On the end of a hand-wound feed screw, this piece carries a graduated dial and passes the screw's inward pull of 700 N to a ball bearing. Taking the bearing's outer face as zero, a 12 x 18 mm shim fills the first 0.5 mm; the screw's 11.95 mm journal, its edge chamfered 0.1 mm, ends at 3 mm and goes on as a 9.96 mm stub, relieved to 9.5 mm over its first 2 mm; the dial, 12 mm long, starts at 0.3 mm; and the crank's face is at 14.3 mm. An M10 nut at 25 Nm clamps crank and hub to the screw, and none of that force may reach the bearing. The user slackens a set screw to turn the dial; 4,000 a year are made.

To keep the clamp force off the bearing, the hub must seat on the end of the journal. A recess 12.5 mm wide and 2.5 mm deep slips over the journal, and its floor meets the journal's end. The front face then only touches the shim, which sets the end play.

That floor bears on a ring of about 30 mm². The nut's 12.5 kN makes it 420 MPa, too much for free-cutting steel, so the hub is turned from 42CrMo4 and plated. Recess, floor and front face are cut in one chucking, because the depth between them sets the play.

The bore is 10 mm. The outside is 18.96 mm, a running fit for a 19 mm dial, and a 21.5 mm flange, 2 mm thick, stops the dial at the crank end. The whole piece is 13.8 mm long.

The model, in CadQuery:

```python
"""Dial hub. Carries the dial. The crank nut clamps it on the journal's end, clear of the bearings; a shim behind it sets the end play.

z = 0 is the hub's front face, 0.5 mm outward of the bearing's outer face; z runs toward the crank.
"""

import cadquery as cq

BREAK = 0.3
SEAT_D = 10
RUN_PLAY = 0.04
COLLAR_L = 7  # the collar round the bearing stands this far out of its boss, flush with the bearing's outer face; HUB_Z and DIAL_Z count from the boss's face
DIAL_L = 12
DIAL_GAP = 0.3
DIAL_BORE = 19
HUB_FLANGE_D, HUB_FLANGE_T = 21.5, 2
HUB_RELIEF_D, HUB_RELIEF_L = 12.5, 2.5  # its floor seats on the journal's end
SHIM_T = 0.5
HUB_Z = COLLAR_L + SHIM_T
DIAL_Z = COLLAR_L + DIAL_GAP
HUB_L = DIAL_Z + DIAL_L + HUB_FLANGE_T - HUB_Z


def ends(piece):
    """The edges of a turned piece's two end faces."""
    return piece.faces("<Z or >Z").edges()


hub = (
    cq.Workplane("XY")
    .circle((DIAL_BORE - RUN_PLAY) / 2)
    .extrude(HUB_L - HUB_FLANGE_T)
    .faces(">Z")
    .workplane()
    .circle(HUB_FLANGE_D / 2)
    .extrude(HUB_FLANGE_T)
    .faces("<Z")
    .workplane()
    .cboreHole(SEAT_D, HUB_RELIEF_D, HUB_RELIEF_L)
)
hub = ends(hub).chamfer(BREAK)

result = hub
```
